Please design the piece that joins a bed actuator's plastic housing to the bed frame. All positions are from the centre of the pivot bolt, along the actuator's axis.

The frame's lug is 6 mm thick and reaches up to 16 mm past the M8 bolt's centre. Two plastic liners, 10.3 mm outside, are pressed in from either side; their 13 mm collars must seat 9.5 mm from the axis. The housing's two halves close round the other end. Their pocket runs from 24.3 to 28.6 mm, is 24.35 mm wide across the bolt's direction and 40 mm high along it, and opens toward the bolt through a 22.2 mm hole.

The actuator always pushes, with up to 3,500 N, and its screw adds 4.6 N m about the axis. The pivot end must stay within 50 mm diameter. It is used indoors and gets wiped and dripped on. Plan for 50,000 a year.

The housing is plastic, so the push should reach this part over a wide face. A 30 mm flange, 4 mm thick and with flats 24 mm apart, offers 633 mm²: 3,500 N / 633 mm² = 5.5 MPa. The flats take the 4.6 N m in the pocket, and the flange's rim keeps the clevis from being pulled out through the 22.2 mm hole.

It is turned from 30 mm bar in free-cutting steel, then milled and drilled, and nickel plated against drips. The shank is 22 mm across.

The slot is 6.2 mm wide, 0.1 mm a side over the lug, and ends 18 mm past the bolt's centre, 2 mm clear of it. The eye is 10.2 mm, so the liners press in with 0.1 mm. Spot faces 14 mm across, cut 9.5 mm from the axis, give their collars a flat seat on the round shank. The end reaches only 10 mm beyond the bolt's centre, because the push bears on the other side of the eye.

The part in OpenSCAD (millimetres):

```openscad
// Rear clevis.

$fn = 96;

REAR_PIN_X = 243.5;
ROD_D = 22;
CLEVIS_NOSE = 10;
CLEVIS_CHAMFER = 2;
SLOT_W = 6.2;  // the slot takes a 6 mm frame lug
SLOT_BACK = 18;
EYE_D = 10.2;
FLANGE_X = 215;
FLANGE_D = 30;
FLANGE_L = 4;
FLANGE_AF = 24;
SLEEVE_COLLAR_D = 13;
SPOT_PLAY = 1;
SPOT_Z = 9.5;
eps = 0.01;

// A body of revolution about z from [diameter, z] corners.
module turned(outline) {
    rotate_extrude()
        polygon([for (p = outline) [p[0] / 2, p[1]]]);
}

// A slotted eye, spot-faced for its liners' flanges, with its pin along x through the origin; the shank follows toward +z.
module clevis(flange_d, shank) {
    difference() {
        turned(concat([
            [0, -CLEVIS_NOSE],
            [ROD_D - 2 * CLEVIS_CHAMFER, -CLEVIS_NOSE],
            [ROD_D, CLEVIS_CHAMFER - CLEVIS_NOSE]
        ], shank));
        translate([-SLOT_W / 2, -ROD_D, -CLEVIS_NOSE - eps])
            cube([SLOT_W, 2 * ROD_D, SLOT_BACK + CLEVIS_NOSE + eps]);
        rotate([0, 90, 0])
            cylinder(d = EYE_D, h = 2 * ROD_D, center = true);
        for (way = [1, -1])
            rotate([0, way * 90, 0])
                translate([0, 0, SPOT_Z])
                    cylinder(d = flange_d + SPOT_PLAY, h = ROD_D);
    }
}

end = REAR_PIN_X - FLANGE_X;

intersection() {
    clevis(SLEEVE_COLLAR_D, [
        [ROD_D, end - FLANGE_L],
        [FLANGE_D, end - FLANGE_L],
        [FLANGE_D, end],
        [0, end]
    ]);
    cube([2 * FLANGE_D, FLANGE_AF, 3 * end], center = true);  // the flats take the screw's torque
}
```
